Design the union nut that draws an oxygen hose's tail into its nipple. Datum: the nipple's end face; positive toward the hose.

- Nipple: 5/8-18 UNF, right-hand, full thread from −1 to −10.5 mm. Its hexagon begins at −13 mm.
- Tail: a cone nose seats in the nipple. Behind it is a collar, 13.6 mm across, whose rear face lies at +3.5 mm when seated. Then comes a 9.8 mm neck up to +9 mm, where the hose and its 16 mm sleeve begin.
- The nut goes on from the hose end of the tail before the hose is fitted, and must stay captive afterwards.
- Pressure: 20 bar on a seat up to 11.5 mm across.
- It is tightened with an ordinary spanner. A right-hand nut must look plain, since notches mark left-hand fuel nuts.
- Oxygen-clean. Two in each reel, 8,000 a year.

Brass C360 hexagon bar gives the spanner flats for free, and the rest is turned in it. The bar is 22 mm across flats, which leaves 3 mm of wall outside the thread.

The nut runs from −10 to +8 mm. That keeps it 3 mm off the nipple's hexagon and 1 mm off the hose's sleeve. About 9 mm of thread engages.

Its end wall, 4.5 mm thick, has a 10 mm hole. The 9.8 mm neck passes through, and the 13.6 mm collar does not. Gas pushes the tail back with 2 MPa × 104 mm² = 208 N, on a ring of 67 mm²: 3 MPa, so tightening sets the load, not the gas.

Between thread and end wall a relief, 3 mm long and 0.4 mm wider than the thread, gives the threading tool room to run out. The corners are turned off at both ends. The flats stay plain, as a right-hand nut's should.

The model, in FreeCAD:

```python
"""Oxygen nut."""

from math import cos, pi, radians, sin, tan

import FreeCAD as App
import Part
from FreeCAD import Vector

GAS_D = 15.875
NUT_AF = 22
NUT_FROM = -10
NUT_TO = 8
COLLAR_TOP = 3.5


def hexagon(af, z0, z1):
    """Hexagon bar with its corners turned off at both ends."""
    corner = af / 2 / cos(radians(30))
    points = [
        Vector(corner * cos(i * pi / 3), corner * sin(i * pi / 3), z0) for i in range(6)
    ]
    height = z1 - z0
    bar = Part.Face(Part.makePolygon(points + points[:1])).extrude(Vector(0, 0, height))
    r = af / 2 - 0.2
    wide = r + height / tan(radians(30))
    lower = Part.makeCone(r, wide, height, Vector(0, 0, z0))
    upper = Part.makeCone(wide, r, height, Vector(0, 0, z0))
    return bar.common(lower).common(upper)


gas = GAS_D / 2
bore = [
    Part.makeCylinder(gas, COLLAR_TOP - NUT_FROM, Vector(0, 0, NUT_FROM)),
    Part.makeCylinder(gas + 0.2, 3, Vector(0, 0, COLLAR_TOP - 3)),
    Part.makeCylinder(5, NUT_TO - NUT_FROM, Vector(0, 0, NUT_FROM)),
]

result = hexagon(NUT_AF, NUT_FROM, NUT_TO)
for cylinder in bore:
    result = result.cut(cylinder)
result = result.removeSplitter()
Part.show(result)
```
